The thumb's module on our force-feedback glove needs a carrier that rolls 60° with the thumb. Datum: the roll swivel's centre, x to the fingertips, y to the thumb side, z out of the hand's back.

Roll: it is fixed on a 5 mm shaft along y, knurled to 5.06 for a press fit, from y 6 to −1.6; the shaft's head is 7 × 1.5 with a flat 2.7 from the axis, toward the fingertips. The box's 15 mm boss begins at y −2.5. A box fin in front of it, 70° wide, radius 5.2 to 8 and reaching y 4, is the stop.

Thumb swivel: centre (−32, 14, −23), axis (−0.58, 0.61, 0.54). Its flanged bush, 7.06 across and 7.6 long, starts 2.5 along the axis. The module's 15 mm hub lies below, with a 130° notch for a stop, and swings 33° each way from (0.59, 0.77, −0.25). A sensor board 11.4 wide rides on that shaft at 11.3; a 2.2 mm pin, 14 from the axis, must steady it.

Hold one 3.2 mm cable and three 0.8 mm wires. The thumb tip may be pushed with 10 N. We build 40 a year.

Two skew swivels, 42 mm from centre to centre, with a module swinging between them, make a shape that would need many milling set-ups. At 40 a year I print it in PA12 powder and ream only the two seats that matter, 5 mm for the roll shaft and 7 mm for the bush.

A 15 × 10 mm bar joins a 15 mm hub to a head 7.4 mm thick, which gives the bush nearly its full length. The hub has a keyed recess for the shaft's head and a 130° notch; with the box's 70° fin that leaves the 60° of roll. On the head a fin 64° wide stands in the module's notch and leaves 66°.

The module's swing is cut out of the bar with 0.8 mm to spare. Three low walls guard the sensor board from knocks, one at the head's end and two near its pin. A small bar takes a tie round the cable, and an eye takes the pull off the wires, once a tie is drawn round them on the board's side of it.

CAD program (CadQuery, mm):

```python
"""Thumb arm. Built in place: a hub on the roll axis, a slotted bar, and a head with the thumb's swivel.

The axes point as in the brief, but the brief's datum, the roll swivel's centre, lies at ROLL_AT, (-52, 38, 8).
"""

import math
import cadquery as cq

X, Y, Z = cq.Vector(1, 0, 0), cq.Vector(0, 1, 0), cq.Vector(0, 0, 1)


def pos(x, y, z):
    return cq.Location(cq.Vector(x, y, z))


def turn(axis, angle):
    return cq.Location(cq.Vector(0, 0, 0), axis, angle)


SCREW_HEAD_H = 1.4
PLAY, LEAD = 0.2, 0.3
CABLE_D = 3.2
WIRE_D = 0.8
ZIP_W = 1.8
ZIP_T = 0.8
ANCHOR_L = 5.6
ANCHOR_T = 2.2
HUB_R, HUB_LOW, HUB_TOP = 7.5, -6, 1.6
SHAFT_D = 5
KEY_D, KEY_H, KEY_FLAT = 7, 1.5, 2.7
BUSH_SEAT = 7
BOSS_D, BOSS_LOW, BOSS_TOP = 11, 2.5, 9.9
CLIP_D = 9
STOP_IN, STOP_OUT, STOP_LOW, NOTCH = 5.2, 8, -4, 130  # a fin stands in a notch of the hub
BOARD_T = 0.8
BOARD_Z = 11.3
SWIVEL_BOARD_W = 11.4
GROMMET_D = 4.6
GROMMET_LIP = 1
TETHER_X = 14
TETHER_D = 2.2
TETHER_PLAY = 0.5
SENSOR_Z = BOARD_Z + BOARD_T
REACH = 31
YOKE_W = 28
YOKE_REAR = -15
YOKE_FRONT = 11
YOKE_LOW = -7.5
CAP_H = 4.6
ROLL_AT = cq.Vector(-52, 38, 8)
ROLL_GAP = 0.8
ROLL = cq.Location(cq.Plane(ROLL_AT, X * -1, Y * -1))
THUMB = pos(-84, 52, -15) * turn(Z, 57) * turn(Y, 20) * turn(X, -55)
THUMB_FAN, THUMB_SWING = -7, 66
THUMB_TAIL = THUMB * turn(Z, -90)
ARM_W, ARM_H, HEAD_W, EYE_Y, EYE_Z = 15, 10, 14.6, -18.4, 17.8
ARM_FROM = ROLL_AT + cq.Vector(-4, 1, 0)
ARM_RUN = cq.Vector(*(THUMB * pos(-5, -13, 5)).toTuple()[0]) - ARM_FROM
ARM = cq.Location(cq.Plane(ARM_FROM, Z.cross(ARM_RUN), ARM_RUN))
ARM_SLOTS, ARM_SLOT_L, ARM_SLOT_W, ARM_ANCHOR_H = [(-0.5, along) for along in (9, 21)], 4, 2.5, 4.6
ARM_ANCHOR = ARM * pos(0, ARM_H / 2 + ARM_ANCHOR_H, 15) * turn(X, -90)


def put(place, part):
    """The part, moved from the origin to its place."""
    return cq.Workplane(obj=part.val().moved(place))


def rod(d, low, high):
    return cq.Workplane("XY", origin=(0, 0, low)).circle(d / 2).extrude(high - low)


def turned(profile):
    """A solid of revolution about z from its (radius, z) corners."""
    return cq.Workplane("XZ").polyline(profile).close().revolve(360, (0, 0, 0), (0, 1, 0))


def reamed(d, depth, lead=LEAD):
    """What reamer and countersink take out, up from the origin."""
    return turned([(0, 0), (d / 2 + lead, 0), (d / 2, lead), (d / 2, depth), (0, depth)])


def sector(inner, outer, angle, low, high):
    """A piece of a ring about z, centred on -x."""
    return (
        cq.Workplane("XZ")
        .polyline([(inner, low), (outer, low), (outer, high), (inner, high)])
        .close()
        .revolve(angle, (0, 0, 0), (0, 1, 0))
        .rotate((0, 0, 0), (0, 0, 1), 180 - angle / 2)
    )


def block(x0, x1, y0, y1, z0, z1):
    return cq.Workplane("XY", origin=(x0, y0, z0)).box(x1 - x0, y1 - y0, z1 - z0, centered=False)


def rounded(width, height, r, length):
    """A bar up from the origin, with rounded corners."""
    return cq.Workplane("XY").rect(width, height).extrude(length).edges("|Z").fillet(r)


def stop_notch():
    return sector(STOP_IN - LEAD, STOP_OUT + 1, NOTCH, STOP_LOW - 0.5, BOSS_LOW)


def key_recess():
    """The hub's keyed recess for its shaft's head, with the seat's lead-in."""
    r, flat = KEY_D / 2 + PLAY, KEY_FLAT + PLAY
    half = math.sqrt(r**2 - flat**2)
    # the head's flat faces the fingertips, which keeps the wiper of the roll shaft's angle sensor off its track's gap
    key = (
        cq.Workplane("XY", origin=(0, 0, HUB_LOW))
        .moveTo(-flat, -half)
        .threePointArc((r, 0), (-flat, half))
        .close()
        .extrude(KEY_H)
    )
    seat = HUB_LOW + KEY_H
    return key.union(turned([(0, seat), (SHAFT_D / 2 + LEAD, seat), (SHAFT_D / 2 - LEAD, seat + 2 * LEAD), (0, seat + 2 * LEAD)]))


def stop_fin(swing):
    return sector(STOP_IN, STOP_OUT, NOTCH - swing, STOP_LOW, BOSS_LOW + 1)


def tether(low):
    """The pin for a swivel board's grommet, on a boss that rises from this height"""
    seat, top = BOARD_Z - GROMMET_LIP, SENSOR_Z + GROMMET_LIP + LEAD
    return turned([(0, low), (GROMMET_D / 2, low), (GROMMET_D / 2, seat), (TETHER_D / 2, seat), (TETHER_D / 2, top - LEAD), (TETHER_D / 2 - LEAD, top), (0, top)]).translate((TETHER_X, 0, 0))


def anchor(d, depth):
    """A bar under a cable along x; it reaches down to the piece that carries it"""
    return block(-ANCHOR_L / 2, ANCHOR_L / 2, -d / 2, d / 2, -depth, -d / 2)


def tie_band(d, more=0.0):
    """The band that goes round such a cable and its bar; with more, the band's tunnel."""
    return (
        cq.Workplane("YZ")
        .center(0, -ANCHOR_T / 2)
        .slot2D(d + ANCHOR_T + 2 * (ZIP_T + more), d + 2 * (ZIP_T + more), 90)
        .slot2D(d + ANCHOR_T, d, 90)
        .extrude(ZIP_W / 2 + more, both=True)
    )


arm = put(ARM, rounded(ARM_W, ARM_H, 2, ARM_RUN.Length))
arm = arm.union(put(THUMB * pos(0, -6, BOSS_LOW), rounded(HEAD_W, 27, 6, BOSS_TOP - BOSS_LOW)))
slots = cq.Workplane("XZ").pushPoints(ARM_SLOTS).slot2D(ARM_SLOT_L, ARM_SLOT_W, 90).extrude(ARM_H / 2, both=True)
arm = arm.cut(put(ARM, slots))
arm = arm.union(put(ARM_ANCHOR, anchor(CABLE_D, ARM_ANCHOR_H + 1)))
arm = arm.cut(put(ARM_ANCHOR, tie_band(CABLE_D, LEAD)))

# Room for the hub of the module's yoke, that yoke as it swings toward the fingers, and the sensor's board
inward = THUMB * turn(Z, THUMB_FAN - THUMB_SWING / 2) * pos(REACH, 0, 0)
arm = (
    arm.cut(put(THUMB, rod(2 * STOP_OUT + 1, BOSS_LOW - 12, BOSS_LOW)))
    .cut(put(inward, block(YOKE_REAR - 0.8, YOKE_FRONT, -YOKE_W / 2 - 0.8, YOKE_W / 2, YOKE_LOW - 1, CAP_H + SCREW_HEAD_H + 0.6)))
    .cut(put(THUMB, block(-16, 12, -22, 9, BOSS_TOP, BOSS_TOP + 9)))
)

# Room for the box's boss; the hub on the roll axis, and the way in for its shaft
arm = (
    arm.cut(put(ROLL, rod(2 * (HUB_R + ROLL_GAP), HUB_TOP, HUB_TOP + BOSS_TOP)))
    .union(put(ROLL, rod(2 * HUB_R, HUB_LOW, HUB_TOP)))
    .cut(put(ROLL, stop_notch()))
    .cut(put(ROLL, key_recess()))
    .cut(put(ROLL, rod(BOSS_D, HUB_LOW - ARM_W, HUB_LOW)))
)
arm = arm.union(put(THUMB * turn(Z, THUMB_FAN), stop_fin(THUMB_SWING)))

# Three guards stand clear of the sensor's board and take a knock on it; its grommet's pin
arm = (
    arm.union(put(THUMB_TAIL, block(-SWIVEL_BOARD_W / 2 - 1.7, -CLIP_D / 2 - TETHER_PLAY, -3, 3, BOSS_TOP - 1, SENSOR_Z)))
    .union(put(THUMB_TAIL, block(TETHER_X - 6, TETHER_X - GROMMET_D / 2 - LEAD, -HEAD_W / 2, HEAD_W / 2, BOSS_TOP - 1, SENSOR_Z)))
    .cut(put(THUMB_TAIL, block(-SWIVEL_BOARD_W / 2 - TETHER_PLAY, TETHER_X, -SWIVEL_BOARD_W / 2 - TETHER_PLAY, SWIVEL_BOARD_W / 2 + TETHER_PLAY, BOARD_Z - TETHER_PLAY, SENSOR_Z)))
    .cut(put(THUMB_TAIL, block(0, TETHER_X, -4, 4, BOSS_TOP, BOARD_Z)))
    .union(put(THUMB_TAIL, tether(BOSS_TOP - 1)))
)

# Eye that takes the pull off the board's wires
eye = (
    rounded(8, 13, 2.5, 2)
    .translate((0, -4, -1))
    .cut(cq.Workplane("XY").slot2D(3 * WIRE_D + 2 * LEAD, 1.6).extrude(1, both=True))
)
arm = arm.union(put(THUMB * pos(0, EYE_Y, EYE_Z) * turn(X, 90), eye))

# The reamed seats of the swivel's bush and of the roll swivel's shaft
arm = arm.cut(put(THUMB * pos(0, 0, BOSS_LOW), reamed(BUSH_SEAT, BOSS_TOP - BOSS_LOW + 1)))
arm = arm.cut(put(ROLL * pos(0, 0, HUB_TOP) * turn(X, 180), reamed(SHAFT_D, HUB_TOP - HUB_LOW)))

result = arm
```
